Back and sides of a valve cabinet on a lifting arm's post. Datum: centre of the back's outer face; x across, y up, z out.

- A 260 x 390 mm valve plate enters from the front. Four M8 screws at x ±105, y ±165 hold it and the back to the post.
- Valves and tubes stand about 200 mm out.
- Flat panels close top and bottom, 440 mm apart.
- A front cover has M5 screws at x ±146, y ±150.
- One side (-x): two regulators with 22 mm necks at z 112, y 116 and -50.
- Other side (+x): a 1.9 kg air filter on M5 screws at z 85 and 155, y -28 and 68.
- Indoors, dusty and oily. 60 a year.

One sheet can make the back, both sides and the cover's seat, with only top and bottom left to weld. I use 1.52 mm DC01, which folds well at a 1.5 mm inside radius and takes paint.

The box is 320 mm wide and 240 mm deep, so the tubes have about 40 mm before the cover. Each side ends in a lip turned in by 24 mm. The lips stiffen the open edge and carry the cover's screws. They leave 272 mm between them, so the 260 mm valve plate still goes in from the front.

The sheet is too thin for M5 threads. The lips and the filter's side therefore get 6.4 mm holes for clinch nuts. The regulators need plain 22.5 mm holes.

All holes are cut in the flat. The lips are folded first, then the sides.

The part in CadQuery (millimetres):

```python
"""Cabinet wrap. Back and sides in one U, with lips for the cover; the back lies on z = 0."""

import cadquery as cq

T2 = 1.52
BEND_R = 1.5
CLEAR = {5: 5.5, 6: 6.6, 8: 9, 10: 11, 12: 13.5, 16: 17.5, 20: 22}
CABINET_WIDTH = 320
CABINET_HEIGHT = 440
CABINET_DEPTH = 240
CABINET_GRID = (210, 330)
CABINET_LIP = 24
COVER_GRID = (292, 300)
CLINCH_HOLE = 6.4
KNOB_HOLE, KNOB_Z, KNOB_YS = 22.5, 112, (116, -50)
FILTER_Y = 20
FILTER_GRID = (70, 96)


def grid(across, along):
    """The corners of a rectangle about the origin."""
    return [(i * across / 2, j * along / 2) for i in (-1, 1) for j in (-1, 1)]


def drill(plane, origin, points, diameter):
    """Cutters through one sheet thickness, along the plane's normal."""
    return cq.Workplane(plane, origin=origin).pushPoints(points).circle(diameter / 2).extrude(T2)


CABINET_SCREWS = grid(*CABINET_GRID)
FILTER_SCREWS = grid(*FILTER_GRID)

half, outer = CABINET_WIDTH / 2, BEND_R + T2

# The bent sheet: a rounded tube, open between the lips
inside = (
    cq.Workplane("XY", origin=(0, 0, T2))
    .box(CABINET_WIDTH - 2 * T2, CABINET_HEIGHT, CABINET_DEPTH - 2 * T2, centered=(True, True, False))
    .edges("|Y")
    .fillet(BEND_R)
)
opening = cq.Workplane("XY", origin=(0, 0, CABINET_DEPTH - T2)).box(
    CABINET_WIDTH - 2 * CABINET_LIP, CABINET_HEIGHT, T2, centered=(True, True, False)
)
wrap = (
    cq.Workplane("XY")
    .box(CABINET_WIDTH, CABINET_HEIGHT, CABINET_DEPTH, centered=(True, True, False))
    .edges("|Y")
    .fillet(outer)
    .cut(inside)
    .cut(opening)
)

# Holes in the back, the two sides and the lips
wrap = (
    wrap.cut(drill("XY", (0, 0, 0), CABINET_SCREWS, CLEAR[8]))
    .cut(drill("YZ", (-half, 0, KNOB_Z), [(y, 0) for y in KNOB_YS], KNOB_HOLE))
    .cut(drill("YZ", (half - T2, FILTER_Y, CABINET_DEPTH / 2), [(y, z) for z, y in FILTER_SCREWS], CLINCH_HOLE))
    .cut(drill("XY", (0, 0, CABINET_DEPTH - T2), grid(*COVER_GRID), CLINCH_HOLE))
)

result = wrap
```
